For readings at night, a small spot lamp rides on top of a robot's zoom camera and shines where the camera looks. It needs a housing.

Distances run back from the camera's front face, along the centre line of its flat top, which is 88 mm wide:
- cable bush at 26 mm, 11.6 mm across and standing 3 mm proud of the top;
- M3 threads at 38 and 50 mm, right through the camera's 3 mm wall.

The lamp is a cylinder 16 mm across and 15 mm long, with its lead at the back. It should look straight ahead, a little behind the front face, with its axis 12 mm above the top.

Also required:
- nothing higher than 35 mm above the top, and nothing ahead of the front face;
- the lead fully covered;
- rain, frost, sun and the odd knock;
- 200 a year.

Two hundred hollow, sloping shells a year do not justify a mould, so the pod is printed in PA12 powder and painted to match the camera.

The body is 59 mm long and starts 1 mm behind the camera's front face. It is 34 mm wide at the base and 25 mm high at the front, with a rounded top, and slopes down to 4 mm at the back.

A 16.2 mm bore, 16 mm deep, holds the lamp by glue, with almost 4 mm of nylon under it and 5 mm above. From the bore's end a slot 6 mm wide drops to the base, where a shallow 12.5 mm hole clears the cable bush. The lead never sees daylight.

Both screws go in from above, through 6.5 mm wells that stop 4 mm over the base. Short M3 x 8 screws then reach the camera's threads, and can be undone without opening the camera.

Rain could still creep under the base to the bush, which does not seal round the lead, or past the screws into the camera. So the pod is set on an unbroken bead of sealant round its base, with more under both screw heads, renewed each time it comes off.

The model, in CadQuery:

```python
"""Lamp pod. The origin is on the camera's top, 98 mm behind its front face; y runs to the rear. The pod starts 1 mm behind that face."""

import cadquery as cq

CLEAR = {3: 3.4, 4: 4.5, 5: 5.5, 6: 6.6, 8: 8.4}
GROMMET_D = 11.5
CAM_L = 196
POD_SCREWS, POD_HOLE, POD_LAMP_Z = (-60, -48), -72, 12

front = -CAM_L / 2
screws = [(0, y) for y in POD_SCREWS]

side = (
    cq.Workplane("YZ")
    .polyline([(front, 0), (front + 60, 0), (front + 60, 4), (front + 28, 26), (front, 26)])
    .close()
    .extrude(20, both=True)
    .edges(cq.selectors.NearestToPointSelector((0, front + 28, 26)))
    .fillet(40)
)
lamp = cq.Workplane("XZ", origin=(0, front, POD_LAMP_Z)).circle(16.2 / 2).extrude(-17)
channel = cq.Workplane("XY", origin=(0, front + 16, 0)).box(
    6, POD_HOLE + 3 - (front + 16), POD_LAMP_Z + 3, centered=(True, False, False)
)
grommet = cq.Workplane("XY").center(0, POD_HOLE).circle((GROMMET_D + 1) / 2).extrude(4.5)
screw_holes = cq.Workplane("XY").pushPoints(screws).circle(CLEAR[3] / 2).extrude(4)
head_holes = cq.Workplane("XY").workplane(offset=4).pushPoints(screws).circle(6.5 / 2).extrude(25)

result = (
    cq.Workplane("XZ", origin=(0, front + 1, 0))
    .polyline([(-17, 0), (17, 0), (11, 25), (-11, 25)])
    .close()
    .extrude(-59)
    .edges("|Y and >Z")
    .fillet(11)
    .intersect(side)
    .cut(lamp)
    .cut(channel)
    .cut(grommet)
    .cut(screw_holes)
    .cut(head_holes)
)
```
